Students watch laser welding through the two doors of an enclosure, without eyewear, and this part is what they look through. It has to weaken light at 1070 nm by an optical density of at least 6. The door's skin has an opening 305 mm square with 3 mm corners. Behind it, door tubes frame a space 329 mm square. The part sits on a double-sided foam tape, which sticks it to the skin and is squeezed to 1 mm, and removable angles press on it from inside. The workshop may warm by 40 °C, and spatter will scratch the inner face in time, so it must be replaceable. With one in each door, 120 are needed a year.

The filter has to be in the material itself, since a coating or film would lose its effect at the first scratch. I cut the pane from certified laser filter acrylic, 5 mm thick, with optical density 6 or more at 1070 nm.

It is 325 mm square. That laps the opening by 10 mm on every side, so no light passes round the edge and the foam has a full seat. In the 329 mm frame it has 2 mm a side. Acrylic grows about 0.07 mm per metre and degree, so 40 °C adds 0.9 mm to its width, and it never jams.

It has no holes, because acrylic cracks from them. The angles hold it by its rim, and a scratched pane is changed by taking them off and cutting through the foam; the new pane needs new tape, since torn foam could let light past. Corners are rounded by 3 mm. How long it withstands a direct beam has to be tested.

CAD program (FreeCAD, mm):

```python
"""Window."""

import FreeCAD as App
import Part
from FreeCAD import Vector

PANE = 325
PANE_T = 5


def block(xs, ys, zs, r=0, along=Vector(0, 0, 1)):
    """A box between the given limits, its edges along one axis rounded by r."""
    box = Part.makeBox(xs[1] - xs[0], ys[1] - ys[0], zs[1] - zs[0],
                       Vector(xs[0], ys[0], zs[0]))
    if r:
        edges = [e for e in box.Edges
                 if abs(e.tangentAt(e.FirstParameter).dot(along)) > 0.99]
        box = box.makeFillet(r, edges)
    return box


def about(size):
    return -size / 2, size / 2


pane = block((0, PANE_T), about(PANE), about(PANE), r=3, along=Vector(1, 0, 0))

result = pane
Part.show(result)
```
